One shaft works both decks of a motor-driven transfer switch, turning 180° with 5° of overrun at each end. Heights are from the front face of the switch's base.

- Flanged bushes, bore 16 mm, at -13 to 3 and 122 to 138. Allow 0.3 mm of end play at each flange, since bent walls set their distance.
- Between them sit a limit cam, a spring cam, two cranks and two sleeves that turn with the shaft. Their bores are hexagons, 17.1 mm across flats.
- A gear wheel runs free on it at 138.2 to 154.2, on a 16 mm bush.
- A driving arm at 154.4 to 164.4 and a pointer whose front is at 203.5 have 12 mm square bores. Two sides of the square lie parallel to two flats of the hexagon, which sets arm and pointer true to the cranks and cams.

A stalled motor puts 78 N m into the arm while the pointer or a crank is held. Nobody may be able to put a tool on the front end. Greased, 55 °C, 600 a year.

Six parts must turn with the shaft between its bearings, so it starts as hexagon bar, 17 mm across flats. The bar's own flats drive all six, with no keys or pins.

The hexagon is left from 3.3 to 121.7 mm. Its shoulders stand proud of the journals and locate the shaft between the bush flanges with 0.3 mm at each end. The journals are turned to 15.95 mm. The front one runs on to 154.4 mm, so the free gear wheel shares it.

From there a square of 11.95 mm is milled for arm and pointer. It is the weakest section in torsion: 78 N m / (0.208 x 11.95³ mm³) = 220 MPa. S355 would yield in shear at about 205 MPa, hence 42CrMo4, quenched and tempered, which yields in shear at about 430 MPa.

The square ends at 203.5 mm, flush with the pointer, and leaves nothing for a spanner to grip. Blackening protects the steel and adds almost no thickness to the fits.

The model, in FreeCAD:

```python
"""Spindle. Its square carries the driving arm (the dog) and the pointer, and ends flush with the pointer, so that no tool can grip it."""

import math

import FreeCAD as App
import Part
from FreeCAD import Vector

SHEET = 1.5  # the cover behind the pointer
CHEEK_H = 125
BEARING_PLATE_T = 5
HEX_AF, JOURNAL_D, SQUARE = 17, 16, 12
RUN_FIT = 0.05
END_PLAY = 0.1
SPINDLE_PLAY = 0.3  # at each end, for the scatter of the bent cheeks
BUSH_L = 16
BUSH_FLANGE_T = 3
SPINDLE_START, HEX_ZS = BUSH_FLANGE_T - BUSH_L, (BUSH_FLANGE_T + SPINDLE_PLAY, CHEEK_H - BUSH_FLANGE_T - SPINDLE_PLAY)
WHEEL_Z = CHEEK_H + BUSH_L + 2 * END_PLAY
DOG_Z = WHEEL_Z + BUSH_L - BUSH_FLANGE_T + 2 * END_PLAY
PILLAR_L = 60
COVER_Z = CHEEK_H + BEARING_PLATE_T + PILLAR_L + SHEET
POINTER_T = 10
POINTER_LIFT = 2
POINTER_Z = COVER_Z + POINTER_LIFT
SPINDLE_END = POINTER_Z + POINTER_T


def chamfered_rod(radius, high, size):
    rod = Part.makeCylinder(radius, high)
    return rod.makeChamfer(size, [e for e in rod.Edges if isinstance(e.Curve, Part.Circle)])


def hexagon_blank(af, high):
    blank = chamfered_rod(0.58 * af, high, 0.06 * af)
    blank.rotate(Vector(0, 0, 0), Vector(0, 0, 1), 30)  # seam over a flat, not over a corner
    corner = af / 2 / math.cos(math.radians(30))
    points = [
        Vector(corner * math.cos(math.radians(60 * i)), corner * math.sin(math.radians(60 * i)), 0)
        for i in range(6)
    ]
    hexagon = Part.Face(Part.makePolygon(points + points[:1]))
    return blank.common(hexagon.extrude(Vector(0, 0, high)))


square = DOG_Z
end = SPINDLE_END

shaft = chamfered_rod((JOURNAL_D - RUN_FIT) / 2, end - SPINDLE_START, 1)
shaft.translate(Vector(0, 0, SPINDLE_START))

blank = hexagon_blank(HEX_AF, HEX_ZS[1] - HEX_ZS[0])
blank.translate(Vector(0, 0, HEX_ZS[0]))
shaft = shaft.fuse(blank).removeSplitter()

side = SQUARE - RUN_FIT
around = Part.makeCylinder(JOURNAL_D, end - square, Vector(0, 0, square))
around = around.cut(Part.makeBox(side, side, end - square, Vector(-side / 2, -side / 2, square)))
shaft = shaft.cut(around)

result = shaft
Part.show(result)
```
